In a toy-scale grapple, three equal pins cross the head: two carry the jaws, and one holds the head on the excavator's arm.

1. The pin passes through two plates, 2 mm thick and 25 mm apart inside, with 6 mm reamed holes.
2. Jaws turn on it through 77 degrees at most, greased, in 6 mm reamed bores.
3. It bends most under 425 N on a hub 9 mm wide, midway between the plates.
4. It must stay in place sideways, yet come out with a small screwdriver. Any retainer must be a standard metric part.
5. Tines swing past 18.6 mm from the middle of the pin, and 6.5 mm from its axis.
6. Wet sand gets everywhere.

The yearly need is 6,000.

A headed pin would need a larger bar and more cutting, so I use a straight one with a standard E-clip at each end. Either clip can be pried off. It is turned from free-cutting steel, ground centreless and blackened.

At 5.95 mm it has 0.05 mm of play for grease in the 6 mm bores. The 425 N load bends it with 212.5 x 11.25 = 2,390 N mm, taking the supports at the middle of each plate. Over a section modulus of 20.7 mm³ that is 116 MPa.

The grooves are 4 mm in diameter and 0.75 mm wide, for a DIN 6799 clip of size 4. Their inner flanks are 29.5 mm apart, 0.25 mm outside each plate. The last 2 mm at each end hold the groove and the metal behind it, and the length comes to 33.5 mm, so the ends stand 16.75 mm from the middle, clear of the tines.

CAD program (CadQuery, mm):

```python
"""Head pin."""

import cadquery as cq

PIN_D = 5.95            # runs greased in the reamed bores
PIN_END = 2             # from the groove's inner flank to the end of the pin
PIN_CHAMFER = 0.3
GROOVE_D, GROOVE_W = 4, 0.75
END_PLAY = 0.25         # between each clip and what it holds, before painting
PLATE_T = 2
HEAD_GAP = 25           # between the plates
HEAD_GRIP = HEAD_GAP / 2 + PLATE_T + END_PLAY
grip = HEAD_GRIP

groove = (
    cq.Workplane("XY")
    .workplane(offset=grip)
    .circle(PIN_D)
    .circle(GROOVE_D / 2)
    .extrude(GROOVE_W)
)

pin = (
    cq.Workplane("XY")
    .cylinder(2 * (grip + PIN_END), PIN_D / 2)
    .edges("%CIRCLE")
    .chamfer(PIN_CHAMFER)
    .cut(groove)
    .cut(groove.mirror("XY"))
)

result = pin
```
